A gear shaft in a closed, oil-filled case must be moved slightly toward its partner after assembly, to take out play. Each end of the shaft runs in a bearing held by the part wanted here. Depths count from the floor of its seat, into the case.

- Seat: 56 mm across, 24 mm deep. Behind the floor is a 12 mm wall with a hole of 18.5 mm, sealed at the floor by an O-ring 18x3.
- Bearing outer ring: 47 mm across, 18 wide, between depths 6 and 24.
- The shaft's centre must move at least 0.07 mm each way, set from outside with the case shut, in steps of 0.03 mm or finer.
- The setting lever is 5 mm thick and lies on the wall's outer face. Its hole is 18.2 mm with a flat 6.6 mm off centre. An M8x14 screw and a 4 mm washer clamp it.
- Radial load: up to 11 kN.
- 2,000 a year.

Turning one round piece inside another gives a fine, lockable movement. The bearing's pocket is ground 0.15 mm off the centre of the outside. Turned 30 degrees either way from square to the gear's direction, it moves the shaft by 0.15 x sin 30 = 0.075 mm; 10 degrees make 0.026 mm.

So small a throw also holds well: 11 kN tries to turn the bush with only 11,000 x 0.00015 = 1.7 Nm, which a clamped lever resists.

The outside is ground to 55.99 mm, a push fit that can still be turned. The pocket is 46.98 mm, to grip the ring, and the thinnest wall is over 4 mm. An 18 mm stem leaves through the sealed hole. Its flat, on the bush's thick side, takes the lever. The stem stops 1 mm below the lever's outer face, so the M8 screw in its end pulls bush and lever against the wall. C45 is turned true first, then ground outside and inside.

The model, in build123d:

```python
"""Eccentric bush."""

import math
from collections import namedtuple
from functools import cache
from build123d import *

PITCH = {3: 0.5, 4: 0.7, 5: 0.8, 6: 1, 8: 1.25, 10: 1.5, 12: 1.75, 16: 2, 20: 2.5, 24: 3}
TAP_DRILL = {3: 2.5, 4: 3.3, 5: 4.2, 6: 5, 8: 6.8, 10: 8.5, 12: 10.2, 16: 14, 20: 17.5}
LEAD_IN = 0.8
BEARING_GRIP = 0.04  # interference of the bearings' seats and journals; half of it up to 50 mm
THROW = 0.15
ECCENTRIC_D = 56
ECCENTRIC_LENGTH = 24
STEM_D = 18
STEM_FLAT = 6.5
STEM_WALL = 12
LEVER = 5
Ring = namedtuple("Ring", "bore outside width")
COUNTER_BEARING = Ring(20, 47, 18)


def level(z, x=0, y=0, way=1):
    return Plane((x, y, z), x_dir=(1, 0, 0), z_dir=(0, 0, way))


def seat_for(ring):
    return ring.outside - BEARING_GRIP / (1 if ring.outside > 50 else 2)


CENTRE = [(0, 0)]


def outline(points):
    """A closed outline through (u, v) corners; a third number rounds that corner."""
    with BuildSketch() as sketch:
        Polygon(*[p[:2] for p in points], align=None)
        for u, v, radius in (p for p in points if len(p) == 3):
            fillet(sketch.vertices().sort_by_distance((u, v, 0))[0], radius)
    return sketch.sketch


def oblong(width, height, radius=0, at=(0, 0)):
    with BuildSketch() as sketch:
        with Locations(at):
            RectangleRounded(width, height, radius) if radius else Rectangle(width, height)
    return sketch.sketch


def rounds(diameter, spots=CENTRE, bore=0):
    with BuildSketch() as sketch:
        with Locations(*spots):
            Circle(diameter / 2)
            if bore:
                Circle(bore / 2, mode=Mode.SUBTRACT)
    return sketch.sketch


def pad(sketch, plane, height, mode=Mode.ADD, taper=0):
    extrude(plane * sketch, abs(height), dir=plane.z_dir * math.copysign(1, height), taper=taper, mode=mode)


def turned(profile, plane=Plane.XY, mode=Mode.ADD):
    """A profile of (radius, height) corners, revolved about the plane's normal."""
    revolve(plane.location * (Plane.XZ * outline(profile)), Axis(plane.origin, plane.z_dir), mode=mode)


Holes = namedtuple("Holes", "plane spots diameter depth thread flat reamed behind countersink", defaults=(None, False, False, False, 0))


def tapped(plane, spots, size, depth):
    return Holes(plane, spots, TAP_DRILL[size], math.ceil(depth + 1.5 * PITCH[size] + 0.3 * size), (size, depth))


@cache
def hole_shape(diameter, depth, thread, flat, countersink):
    r = diameter / 2
    mouth = [(thread[0] / 2, 0), (thread[0] / 2, -thread[1]), (r, -thread[1])] if thread else [(r, 0)]
    with BuildPart() as hole:
        turned([(0, 0), *mouth, (r, -depth + (0 if flat else 0.6 * r)), (0, -depth)])
        if countersink:
            turned([(0, 0), (countersink / 2, 0), (0, -countersink / 2)])
    return hole.part.solid()


def drill(patterns):
    for flat in (False, True):
        holes = [h.plane.location * Pos(*spot) * hole_shape(h.diameter, h.depth, h.thread, h.flat, h.countersink) for h in patterns if h.flat == flat for spot in h.spots]
        if holes:
            add(holes, mode=Mode.SUBTRACT)


def beyond_flat(play=0):
    """What the flat takes off an eccentric bush's stem, on its thick side."""
    return oblong(STEM_D, STEM_D, 0, (-STEM_FLAT - play - STEM_D / 2, 0))


ECCENTRIC_SEAT, ECCENTRIC_LIP, STEM_END = ECCENTRIC_D - 0.01, ECCENTRIC_LENGTH - COUNTER_BEARING.width, 1 - STEM_WALL - LEVER  # a push fit
ECCENTRIC_BUSH = [(0, STEM_END), (STEM_D / 2 - 0.5, STEM_END), (STEM_D / 2, STEM_END + LEAD_IN), (STEM_D / 2, 0), (ECCENTRIC_D / 2 - LEAD_IN, 0), (ECCENTRIC_SEAT / 2, LEAD_IN),
                  (ECCENTRIC_SEAT / 2, ECCENTRIC_LENGTH), (24, ECCENTRIC_LENGTH), (23.3, ECCENTRIC_LENGTH - 0.7), (23.3, ECCENTRIC_LIP), (20, ECCENTRIC_LIP), (20, ECCENTRIC_LIP - 2), (0, ECCENTRIC_LIP - 2)]
ECCENTRIC_HOLES = [tapped(level(STEM_END, way=-1), CENTRE, 8, 11)]

with BuildPart() as bush:
    turned(ECCENTRIC_BUSH)
    pad(rounds(seat_for(COUNTER_BEARING)), level(ECCENTRIC_LIP, THROW), COUNTER_BEARING.width, Mode.SUBTRACT)
    pad(beyond_flat(), level(STEM_END), LEVER, Mode.SUBTRACT)
    drill(ECCENTRIC_HOLES)

result = bush.part
```
